A syringe pump's barrel clamp needs an upright to slide and swivel on. Heights are from the pump's deck.

- The upright runs in a 6 mm hole through the syringe holder. The hole's upper mouth is at 29.5 mm, where the clamp's arm rests when fully down.
- Below the holder, the deck has a blind well, 7 mm wide and 24 mm deep.
- An M4 thumbscrew at a height of 24 mm presses on the upright's side with about 310 N and must hold it anywhere from fully down to 44 mm up.
- The arm is 1.5 mm sheet of hardenable stainless with a 4.1 mm hole, and is joined permanently on top, square to the axis.

It is moved many times a day and must not bind or become scarred. Spilt liquids and ethanol reach it. Plan for 1,000 a year.

The length is set from both ends. Raised by 44 mm, the lower end must still be below the thumbscrew's lower edge at 22 mm, which needs 51.5 mm. Fully down, it must not touch the well's floor, which allows 53.5 mm. At 52 mm there is 0.5 mm to spare above and 1.5 mm below.

The diameter is 5.95 mm, for 0.05 mm of play in the 6 mm hole. The thumbscrew would dent a soft bar, and a raised dent would jam in that hole. So the post is stainless 420, turned, ground to size, then hardened.

On top, a 4 mm spigot as long as the arm is thick fits its hole with 0.05 mm all round, right for brazing. The shoulder under it is almost 1 mm wide and sets the arm square. Arm and post harden together in the brazing heat, in a vacuum furnace at about 1,050 °C, which leaves the ground surface clean. The arm would be in the way of grinding afterwards. Hardening swells steel by about 0.1%, here 0.006 mm, which the play takes up; a try in a 6 mm hole shows whether a post has bent. A 0.5 mm chamfer leads the lower end into the hole.

CAD program (FreeCAD, mm):

```python
"""Clamp post. z = 0 is the shoulder under the arm, 29.5 mm above the deck when fully down."""

import FreeCAD as App
import Part
from FreeCAD import Vector

SHEET_T = 1.5
POST_D, POST_L, SPIGOT_D = 5.95, 52, 4


def turned(*profile):
    """A round piece about z, from (diameter, z) corners."""
    points = [Vector(d / 2, 0, z) for d, z in profile]
    face = Part.Face(Part.makePolygon(points + points[:1]))
    return face.revolve(Vector(0, 0, 0), Vector(0, 0, 1), 360)


result = turned((0, -POST_L), (POST_D - 1, -POST_L), (POST_D, 0.5 - POST_L), (POST_D, 0), (SPIGOT_D, 0), (SPIGOT_D, SHEET_T), (0, SHEET_T))
Part.show(result)
```
